I need the housing round the motor of a robot joint. Measure rearwards from its front face; angles start at the right, seen from the rear.

At 0 a plate closes it, with a 58.19 mm spigot 1 mm long. Screws come through the plate on a 64 mm circle: eight M3, reaching 4.5 mm in, at 30 and 60 degrees of each quarter, and four M2.5, reaching 3.4 mm, at 45. The stator, 58 h7, enters from the front and lies from 5 to 15. Its coil ends reach 18 and are 53 mm across. It reacts 1.5 N m and may reach 100 °C. A 52 mm brake fills 18.4 to 26.

At 26 sits the rear bearing's carrier, 62.99 mm across, with four M2 screws reaching 4 mm in at 30, 120, 210 and 300 degrees and a 2 mm pin, 3.5 mm in, at 0, all on 57 mm. A 66 mm cover meets the housing at 32. Stay within 80 mm across.

Everything inside is round and must share one axis, so I turn it from 6061 tube in two set-ups and anodise it.

The stator is held by shrinkage alone. A 57.9 mm bore, 0 to -0.02, is at least 0.07 mm tight on it. Aluminium outgrows steel by 58 x 11e-6 x 80 = 0.05 mm at 100 °C, so about 0.02 mm remains. The mouth is 58.2 mm, which lets the stator pass freely and then centres the plate. A step to 55.6 mm stops the stack at 15 and clears the coils. Behind it, 53 mm clears the brake by 0.5 mm all round.

The carrier's seat is 63 mm for only 1.5 mm of depth. The mouth behind it opens to 63.1 mm, so the carrier enters without cocking.

The outside is 70 mm only over the first 7.7 mm, enough for the M3 holes, which end 6.6 mm deep. The rest is 66 mm, leaving a 4 mm wall round the stator.

The part in build123d (millimetres):

```python
"""Motor housing."""

import math
from build123d import *

FLANGE_D = 70
BODY_D = 66
HOUSING_Z = 26
COVER_Z = 58
EDGE = 0.2  # broken edge
LEAD_IN = 0.3  # chamfer of pilots and seats
RIM_CHAMFER = 0.4
SHRINK = 0.1
PITCH = {1.6: 0.35, 2: 0.4, 2.5: 0.45, 3: 0.5, 4: 0.7, 5: 0.8}
DRILL_POINT = 140
TAP_RUN_OUT = 1.6  # pitches of core hole under a blind thread
PIN_D = 2
PIN_HOLE = 2.02


def spaced(count, first=0):
    return [first + k * 360 / count for k in range(count)]


def polar(diameter, angles):
    return [(diameter / 2 * math.cos(math.radians(a)), diameter / 2 * math.sin(math.radians(a))) for a in angles]


RIM_PCD = 64
PLATE_ANGLES = spaced(4, 45)  # M2.5, front plate to housing
JOIN_ANGLES = sorted(spaced(4, 30) + spaced(4, 60))  # M3, gear module to motor module
STATOR_D = 58
STACK = 10
STACK_Z = 31
PLATE_SPIGOT_D = 58.2
MOUTH_L = 4.5
HOUSING_L = COVER_Z - HOUSING_Z
HOUSING_FLANGE_L, HOUSING_FILLET = 7.7, 1
WINDING_ROOM_D, WINDING_ROOM_L, BRAKE_ROOM_D = 55.6, 4, 53
M3_DEPTH = 5.3
M2_5_DEPTH = 4.2
M2_DEPTH = 4.7
CARRIER_Z = 52
CARRIER_D = 63
CARRIER_PILOT_L, CARRIER_MOUTH_D = 1.5, 63.1  # the wider mouth leads the carrier in without cocking
CARRIER_PCD = 57
DOWEL_DEPTH = 3.5
CARRIER_SCREW_XY = polar(CARRIER_PCD, spaced(4, 30))
DOWEL_XY = polar(CARRIER_PCD, [0])
STATOR_SHOULDER = STACK_Z + STACK - HOUSING_Z
HOUSING_LEDGE = CARRIER_Z - HOUSING_Z
HOUSING_OUTSIDE = [(FLANGE_D, 0, EDGE), (FLANGE_D, HOUSING_FLANGE_L, RIM_CHAMFER), (BODY_D, HOUSING_FLANGE_L, -HOUSING_FILLET), (BODY_D, HOUSING_L, 0.1)]
HOUSING_INSIDE = [
    (PLATE_SPIGOT_D, 0, EDGE), (PLATE_SPIGOT_D, MOUTH_L - 1), (STATOR_D - SHRINK, MOUTH_L), (STATOR_D - SHRINK, STATOR_SHOULDER), (WINDING_ROOM_D, STATOR_SHOULDER, EDGE),
    (WINDING_ROOM_D, STATOR_SHOULDER + WINDING_ROOM_L, -0.5), (BRAKE_ROOM_D, STATOR_SHOULDER + WINDING_ROOM_L, EDGE),
    (BRAKE_ROOM_D, HOUSING_LEDGE, LEAD_IN), (CARRIER_D, HOUSING_LEDGE), (CARRIER_D, HOUSING_LEDGE + CARRIER_PILOT_L),
    (CARRIER_MOUTH_D, HOUSING_LEDGE + CARRIER_PILOT_L + 1), (CARRIER_MOUTH_D, HOUSING_L, LEAD_IN)]


def section(outside, inside):
    """Half section between two contours, with its chamfers and radii, ready to revolve about z."""
    corners = outside + inside[::-1]
    with BuildSketch() as sketch:
        Polygon(*[(d / 2, z) for d, z, *_ in corners], align=None)
        for d, z, size in (corner for corner in corners if len(corner) == 3):
            vertex = sketch.vertices().sort_by_distance((d / 2, z))[0]
            chamfer(vertex, size) if size > 0 else fillet(vertex, -size)
    return Plane.XZ * sketch.sketch


def point_length(d):
    return d / 2 / math.tan(math.radians(DRILL_POINT / 2))


def blind_hole(d, depth, core, core_depth):
    """Cutter for a tapped or reamed hole that runs down from z = 0, with its drilled core and point."""
    with BuildPart() as hole:
        with BuildSketch(Plane.XZ):
            Polygon((0, 0), (0, -core_depth - point_length(core)), (core / 2, -core_depth), (core / 2, -depth), (d / 2, -depth), (d / 2, 0), align=None)
        revolve(axis=Axis.Z)
    return hole.part


def tapped_hole(m, depth):
    return blind_hole(m, depth, m - PITCH[m], depth + TAP_RUN_OUT * PITCH[m])


def from_rear(points, z):
    return Locations(*[(x, y, z) for x, y in points])


def from_front(points, z):
    return Locations(*[Location((x, y, z), (180, 0, 0)) for x, y in points])


with BuildPart() as housing:
    revolve(section(HOUSING_OUTSIDE, HOUSING_INSIDE), Axis.Z)
    with from_front(polar(RIM_PCD, JOIN_ANGLES), 0):
        add(tapped_hole(3, M3_DEPTH), mode=Mode.SUBTRACT)
    with from_front(polar(RIM_PCD, PLATE_ANGLES), 0):
        add(tapped_hole(2.5, M2_5_DEPTH), mode=Mode.SUBTRACT)
    with from_rear(CARRIER_SCREW_XY, HOUSING_LEDGE):
        add(tapped_hole(2, M2_DEPTH), mode=Mode.SUBTRACT)
    with from_rear(DOWEL_XY, HOUSING_LEDGE):
        add(blind_hole(PIN_HOLE, DOWEL_DEPTH, PIN_D - 0.1, DOWEL_DEPTH + 0.6), mode=Mode.SUBTRACT)

result = housing.part
```
